- The left wall of a fertilizer hopper, leading granules to a central feed opening.
- Datum: the feed opening's upper edge, on the hopper's centreline. This wall meets it 49 mm to the left, along 178 mm.
- The hopper is 479 mm long at the top. Its front wall stands 127 mm ahead of the opening's front edge. Both end walls are cut to suit this one and welded to it.
- An auger turns below the opening. A guard grid with 20 mm slots keeps hands from it; it lies level, 82 mm above the datum, and is welded to this wall too.
- It may reach 450 mm from the centreline and 360 mm up.
- This half must hold at least 50 litres, at about 1 kg a litre.
- Corrosive granules, damp, and shaking while digging.
- 300 a year.

Capacity and free flow compete under the height limit. Granules need a slope of about 35 degrees to run by themselves, but that would leave this half near 40 litres. I choose capacity. The slope rises 151 mm over 383 mm, about 21.5 degrees, and a 195 mm upright wall stands above it. This half then holds about 54 litres, and the user rakes the last of the load down to the grid. What stays under the grid is drawn to the opening with a thin rod through the slots, with the engine stopped.

Both faces come from one 1.9 mm DC01 blank, laser cut and folded once. The fold stiffens the wall where the slope meets the upright, and avoids a seam that would collect damp fertilizer. With 346 mm of granules above the opening, the pressure is only about 3.4 kPa.

The lower face tapers from 479 to 178 mm, so the end walls slope inward too. The plain cut edges are welded to them, and paint protects the steel.

CAD program (CadQuery, mm):

```python
"""Hopper left. x runs to the rear, y to the right from the hopper's centreline, z up. The feed opening's upper edge lies at z = -22, from x = 313 to 491."""

import math
import cadquery as cq

SKIN = 1.9
HOPPER_A = (186, 665)
HOPPER_HALF = 432
HOPPER_RIM = 324
HOPPER_KNEE = 129
THROAT_A = (313, 491)
THROAT_HALF = 49
THROAT_B = -22

(a0, a1), (t0, t1) = HOPPER_A, THROAT_A
run, drop = HOPPER_HALF - THROAT_HALF, HOPPER_KNEE - THROAT_B
length = math.hypot(run, drop)
angle = math.atan2(run, drop)
setback = SKIN * math.tan(angle / 2)

# The bend is as wide as the sloping flange where the two meet
b0 = a0 + (t0 - a0) * setback / length
b1 = a1 + (t1 - a1) * setback / length


def on_bend(radius, turn):
    return (-radius * math.cos(turn), -radius * math.sin(turn))


wall = (
    cq.Workplane("XZ", origin=(0, -HOPPER_HALF, 0))
    .polyline([(a0, HOPPER_KNEE + setback), (a1, HOPPER_KNEE + setback), (a1, HOPPER_RIM), (a0, HOPPER_RIM)])
    .close()
    .extrude(SKIN)
)

slope = (
    cq.Workplane(cq.Plane(origin=(0, -HOPPER_HALF, HOPPER_KNEE), xDir=(1, 0, 0), normal=(0, -drop, -run)))
    .polyline([(b0, -setback), (t0, -length), (t1, -length), (b1, -setback)])
    .close()
    .extrude(SKIN)
)

bend = (
    cq.Workplane("YZ", origin=(b0, -HOPPER_HALF + SKIN, HOPPER_KNEE + setback))
    .moveTo(*on_bend(SKIN, 0))
    .threePointArc(on_bend(SKIN, angle / 2), on_bend(SKIN, angle))
    .lineTo(*on_bend(2 * SKIN, angle))
    .threePointArc(on_bend(2 * SKIN, angle / 2), on_bend(2 * SKIN, 0))
    .close()
    .extrude(b1 - b0)
)

result = wall.union(bend).union(slope)
```
